A six-wheeled pipe crawler normally stands on its four end wheels; the two middle ones only touch when it crests a ledge, and then they must keep its belly off the concrete and drive it on. This part is the tread of a middle wheel. It sits on an aluminium hub 82 mm in diameter and 19 mm wide, whose inner face is 63 mm from the crawler's centre plane. The belly is 46 mm below the axle and the tread should reach at least 10 mm lower, but it must stay under 140 mm in diameter. Fixed screw heads stand 2 mm inside the hub's inner face, and a large tyre passes 2.9 mm outside its outer one. One wheel may carry 235 N and 20 N m on wet, slimy, curved pipe wall. We need 300 a year.

Since the wheel touches only now and then, solid natural rubber does the job and can't puncture. It is pressed and vulcanised directly on the hub in the mould. The bond covers pi x 82 x 19 = 4,900 mm2, so 20 N m shears it by only 0.1 MPa, and no mechanical lock is needed.

The tread is 126 mm across, 17 mm below the belly, and exactly as wide as the hub, so it uses none of the gaps at either side. Its outer shoulder falls away at about 31 degrees. In a 400 mm pipe the wall there rises by some 23 degrees, and a square edge would carry the load alone.

Twenty-four slanted grooves, 4.5 mm wide and about 10 mm deep, let slime out. They run out through the sloping shoulder, 0.8 mm short of the flat outer face, and stop 3 mm short of the inner one, where a closed rim ties the lugs together.

The model, in FreeCAD:

```python
"""Small tyre. Solid rubber, vulcanised on its hub; the shoulder slopes to sit in a pipe's invert.

The axle lies along z, counted outward from the crawler's centre plane.
"""

import FreeCAD as App
import Part
from FreeCAD import Vector

SMALL_HUB_D, SMALL_R, SMALL_Y, SMALL_LUGS = 82, 63, (63, 82), 24


def turn(*corners):
    """Revolves a section about z. A corner is (diameter, z)."""
    outline = [Vector(d / 2, 0, z) for d, z in corners]
    section = Part.Face(Part.makePolygon(outline + outline[:1]))
    return section.revolve(Vector(0, 0, 0), Vector(0, 0, 1), 360)


def slot(length, width, height):
    """A round-ended slot along x, centred on the origin and standing on z = 0."""
    r = width / 2
    x = length / 2 - r
    outline = Part.Wire([
        Part.LineSegment(Vector(-x, -r, 0), Vector(x, -r, 0)).toShape(),
        Part.Arc(Vector(x, -r, 0), Vector(x + r, 0, 0), Vector(x, r, 0)).toShape(),
        Part.LineSegment(Vector(x, r, 0), Vector(-x, r, 0)).toShape(),
        Part.Arc(Vector(-x, r, 0), Vector(-x - r, 0, 0), Vector(-x, -r, 0)).toShape(),
    ])
    return Part.Face(outline).extrude(Vector(0, 0, height))


inner, outer = SMALL_Y
tyre = turn((SMALL_HUB_D, inner), (2 * SMALL_R, inner), (2 * SMALL_R - 1, inner + 7), (2 * SMALL_R - 12, outer - 3), (2 * SMALL_R - 24, outer), (SMALL_HUB_D, outer))

groove = slot(20, 4.5, outer - inner)
groove.rotate(Vector(0, 0, 0), Vector(0, 0, 1), -35)
groove.translate(Vector(SMALL_R - 2, 0, inner + 3))
grooves = [groove.rotated(Vector(0, 0, 0), Vector(0, 0, 1), k * 360 / SMALL_LUGS) for k in range(SMALL_LUGS)]
tyre = tyre.cut(grooves).removeSplitter()

result = tyre
Part.show(result)
```
